We need the top of a mobile robot's base, 40 a year, used indoors. It carries an equipment body and arm of about 150 kg, which can also tip sideways with 383 N m. Measure from the centre of its top face, x lengthwise. Below, it stands on an upright 3 mm steel wall on a 1000 × 580 line whose corners are cut off by 150. The body's pads, 38 × 60, stand at x ±130 and ±340, y ±330, each pulled down by an M10 bolt from below under a 25 mm washer; body and base are both weldments. Removable covers, 1.9 thick, wrap round to 1200 × 800 with 60 mm corners. Their M4 screws sit 32.8 down, at x ±180, ±330 and ±500 on the sides and y ±200 on the ends. Scanner screws below, at (457, −355), (555, −257) and the same half a turn round, need a driver from above. Cables pass through the middle.

The pan has to spread the body's pads onto a thin wall and give the covers something firm to screw to. One sheet of 3.04 mm S235, laser cut with four flanges bent down, does both and welds to the wall.

It measures 1196.2 × 796.2, so that 1.9 mm covers bring it to 1200 × 800. The pads' inner edges come within 9 mm of the wall, so the sheet bends little under them. The flanges are 48 deep, which puts the cover screws 15 mm above their edge. They stop 60 short of each corner, where the covers curve, so no bends meet.

Sixteen clinch nuts take the cover screws, as a thread in 3 mm sheet would wear with repeated removal. The eight bolt holes are 14 mm: an M10 can shift 2 mm each way to suit two weldments, and the heavy washer bridges the gap. Four more 14 mm holes let a driver through to the scanners. An 860 × 440 opening passes the cables.

The part in CadQuery (millimetres):

```python
"""Top pan."""

import math
import cadquery as cq

COVER = 1.9  # aluminium covers, thin steel
PLATE = 3.04  # steel pans, rims and trays
SLAB = 19.05
BODY_TUBE = 38.1
CLINCH = {4: (5.4, 7.9), 5: (6.4, 8.7)}  # self-clinching nuts: shank, body
WIDE = {4: 6.5, 5: 7.5, 10: 14}
FLOOR_TOP = 583
FRAME_TOP = FLOOR_TOP - PLATE
FRAME_LOW = FRAME_TOP - BODY_TUBE
CROSS_X = (130, 340)
MOUNT_Y = 330
BASE_L, BASE_W, BASE_R = 1200, 800, 60
BASE_TOP = FRAME_LOW - SLAB
TOP_PAN_DEEP = 48
TOP_OPENING = (860, 440)
HOOD_SCREW_Z = 490
HOOD_SCREWS = (330, 500)
FASCIA_SCREWS = (180,)
END_SCREWS = (-200, 200)
SCANNER_AT = (515, -315)
SCANNER_EARS = ((-58, -40), (40, 58))


def tray(length, width, depth, t, corner):
    """A sheet with its outer face on z = 0 and four flanges bent down, at +x, +y, -x and -y; they stop short of the corners by corner."""
    bend = 2 * t
    sheet = (
        cq.Workplane("XY")
        .rect(length - 2 * bend, width - 2 * bend)
        .extrude(-t)
        .edges("|Z")
        .fillet(corner - bend - t)
    )
    s = math.sqrt(0.5)
    for turn, out, run in ((0, length, width), (90, width, length), (180, length, width), (270, width, length)):
        x = out / 2 - bend
        flange = (
            cq.Workplane("XZ")
            .moveTo(x, 0)
            .threePointArc((x + bend * s, bend * s - bend), (x + bend, -bend))
            .lineTo(x + bend, -depth)
            .lineTo(x + bend - t, -depth)
            .lineTo(x + bend - t, -bend)
            .threePointArc((x + (bend - t) * s, (bend - t) * s - bend), (x, -t))
            .close()
            .extrude(run / 2 - corner, both=True)
        )
        sheet = sheet.union(flange.rotate((0, 0, 0), (0, 0, 1), turn))
    return sheet


PAN_L, PAN_W = BASE_L - 2 * COVER, BASE_W - 2 * COVER
MOUNTS = [(a * x, b * MOUNT_Y) for x in CROSS_X for a in (1, -1) for b in (1, -1)]
SCANNER_SCREWS = [(a * (SCANNER_AT[0] + x), a * (SCANNER_AT[1] + y)) for x, y in SCANNER_EARS for a in (1, -1)]

screw_z = HOOD_SCREW_Z - BASE_TOP
side_screws = [(a * x, screw_z) for x in HOOD_SCREWS + FASCIA_SCREWS for a in (1, -1)]
end_screws = [(y, screw_z) for y in END_SCREWS]

opening = cq.Workplane("XY").rect(*TOP_OPENING).extrude(-PLATE).edges("|Z").fillet(30)
top_holes = (
    cq.Workplane("XY")
    .pushPoints(MOUNTS)
    .circle(WIDE[10] / 2)
    .extrude(-PLATE)
    .union(cq.Workplane("XY").pushPoints(SCANNER_SCREWS).circle(14 / 2).extrude(-PLATE))
)

# Holes for self-clinching nuts, through both opposite flanges
side_holes = cq.Workplane("XZ").pushPoints(side_screws).circle(CLINCH[4][0] / 2).extrude(BASE_W / 2, both=True)
end_holes = cq.Workplane("YZ").pushPoints(end_screws).circle(CLINCH[4][0] / 2).extrude(BASE_L / 2, both=True)

result = (
    tray(PAN_L, PAN_W, TOP_PAN_DEEP, PLATE, BASE_R)
    .cut(opening)
    .cut(top_holes)
    .cut(side_holes)
    .cut(end_holes)
)
```
